Design the lower half of the wiring box on the back of a tethered exoskeleton. It sits across two upright square tubes, each 25 mm wide, with their middles 124 mm apart. Their rear faces are the datum. Each tube has two holes for 2.9 mm tapping screws, 22 mm above and below the box's middle.

The circuit board is 170 × 100 × 1.6 mm, with holes at 79 and 44 mm from its centre lines. Its underside lies 8 mm off the datum, with solder tails beneath. Connectors stand on its top at all four edges and point outward. A cover 175.6 × 105.6 mm inside slips over from behind, down to 5.6 mm off the datum. Its tapping screws, 2.9 mm, pass through the board's holes and end 0.6 mm off the datum.

Motor lines at 130 V cross the board. Expect sweat and drips. We build two suits a year.

With 130 V on the board I want an insulating box, and two a year don't pay for a mould. Sintered PA12 gives walls, floor and posts in one piece.

The tray is 175 × 105 mm outside, with 2 mm walls and floor. That leaves 0.5 mm round the board and 0.3 mm inside the cover's skirt. The rim is 9.3 mm high, 0.3 below the board's top, so the connectors pass out over it. Between the connectors the skirt laps it by 3.7 mm, so drips run down outside there.

Four posts of 8 mm diameter carry the board at 8 mm, which leaves 6 mm over the floor for solder tails. Their 2.3 mm pilot holes go right through, because the cover's screws reach almost to the back; each has 7.4 mm of post to bite in. Four 3.4 mm holes in the floor take the screws into the tubes. Those heads rise to about 4.3 mm and stay well clear of the board.

The skirt is open at the connectors, and those on the upper edge face up, so drips get in over the rim and run down behind the board. With a closed wall below, nothing would let them out, and when the wearer stoops they would gather on the floor, under tails that carry 130 V. So the lower wall has two drain slots, 75 mm either side of the middle, each 10 mm wide and reaching from the floor to 3 mm above it, which is 0.6 mm short of the skirt. There they lie beyond the lower edge's connectors, and let the water out clear of the plugs.

Drips can still run across the board. I ask its designer for a coat of protective lacquer on both sides after soldering, about 0.05 mm thick, with the connectors' contacts masked. The tray fits it unchanged.

CAD program (FreeCAD, mm):

```python
"""Junction tray. z = 0 is the tubes' rear faces; z points away from them, and y up the wearer's back."""

import FreeCAD as App
import Part
from FreeCAD import Vector

M3_CLEAR = 3.4
SMALL_PILOT = 2.3
BOARD_T = 1.6
SPAR_X = 62
BOX_SCREWS = [(x, y) for x in (-SPAR_X, SPAR_X) for y in (-22, 22)]
JUNCTION_W, JUNCTION_H, JUNCTION_Z, BOX_WALL, BOX_TOP = 170, 100, 8, 2, 28
JUNCTION_SCREWS = [(x, y) for x in (-79, 79) for y in (-44, 44)]
DRAIN_X, DRAIN_W, DRAIN_H = 75, 10, 3  # beyond the lower edge's connectors, and short of the cover's skirt


def box_block(z, height, inset=0):
    w = JUNCTION_W + 5 - 2 * inset
    h = JUNCTION_H + 5 - 2 * inset
    block = Part.makeBox(w, h, height, Vector(-w / 2, -h / 2, z))
    uprights = [e for e in block.Edges if e.BoundBox.ZLength > height / 2]
    return block.makeFillet(5 - inset, uprights)


part = box_block(0, JUNCTION_Z + BOARD_T - 0.3)
part = part.cut(box_block(BOX_WALL, BOX_TOP, BOX_WALL))

posts = [Part.makeCylinder(4, JUNCTION_Z, Vector(x, y, 0)) for x, y in JUNCTION_SCREWS]
part = part.multiFuse(posts).removeSplitter()

cuts = [Part.makeCylinder(SMALL_PILOT / 2, JUNCTION_Z + 2, Vector(x, y, -1)) for x, y in JUNCTION_SCREWS]
cuts += [Part.makeCylinder(M3_CLEAR / 2, BOX_WALL + 2, Vector(x, y, -1)) for x, y in BOX_SCREWS]
# Drain slots through the lower wall, level with the floor
drain_y = -(JUNCTION_H + 5 - BOX_WALL) / 2
for x in (-DRAIN_X, DRAIN_X):
    cuts.append(Part.makeBox(DRAIN_W, 2 * BOX_WALL, DRAIN_H, Vector(x - DRAIN_W / 2, drain_y - BOX_WALL, BOX_WALL)))

result = part.cut(cuts).removeSplitter()
Part.show(result)
```
